- We need 200 a year of the piece that holds an air cylinder to the steel beam of a sliding tool magazine.
- Datum: the cylinder's axis, which runs along the beam. The beam's back face is 25 mm in front of it and the beam's top 24 mm below it. That back face is flat from 36 to 92 mm below the axis.
- The cylinder has an M22x1.5 nose, 22 mm long, in front of a 32 mm barrel. Its nut is 8 mm thick. A floating joint on the rod takes up small errors of line.
- Load: 295 N along the axis as the rod pushes out and 247 N the other way as it pulls back, at every stroke.
- Room: a carriage slides past 27.5 mm above the axis, and one of its lugs passes 35 mm in front of it.
- Surroundings: indoors, in wood dust.

The cylinder sits above and behind the beam, so its thrust tries to bend whatever holds it. A flat plate standing across the axis is enough: laser cut from S235, welded by its front edge to the beam's back face and painted with the frame.

The plate is 50 mm wide, which puts the hole 25 mm behind the beam. It reaches 94 mm down from the axis, so the weld can use the full 56 mm of flat face. Above the axis it stops at 22 mm, 5.5 mm under the carriage.

The plate is held only by its front edge, on a section 56 x 7.94 mm. The thrust acts 25 mm behind this edge and 64 mm above its middle, so it bends the edge with 295 N × 25 mm = 7.4 N m and twists it with 295 N × 64 mm = 18.9 N m. That is about 13 MPa in bending and 18 MPa in shear, together some 33 MPa (von Mises), still low for a load that reverses at every stroke. Plate and nut together take 16 mm of the 22 mm nose.

The 22.4 mm hole clears the thread by 0.4 mm. The floating joint allows that, so the hole needs no machining after welding.

The part in FreeCAD (millimetres):

```python
"""Cylinder ear, drawn lying flat: z is the cylinder's axis, y points up and x away from the beam."""

import FreeCAD as App
import Part
from FreeCAD import Vector

BEAM_FRONT = 53
BEAM_W = 140
BEAM_BACK = BEAM_FRONT + BEAM_W
ROD_Y = 218
EAR_T = 7.94
EAR_UP = 22
EAR_DOWN = 94
EAR_HOLE = 22.4
EAR_W = 2 * (ROD_Y - BEAM_BACK)

ear = Part.makeBox(EAR_W, EAR_UP + EAR_DOWN, EAR_T, Vector(-EAR_W / 2, -EAR_DOWN, 0))
corners = [
    e for e in ear.Edges
    if e.CenterOfMass.x > EAR_W / 2 - 0.01 and abs(e.CenterOfMass.z - EAR_T / 2) < 0.01
]
ear = ear.makeFillet(15, corners)
ear = ear.cut(Part.makeCylinder(EAR_HOLE / 2, EAR_T))  # for the M22x1.5 nose of ISO 6432

result = ear
Part.show(result)
```
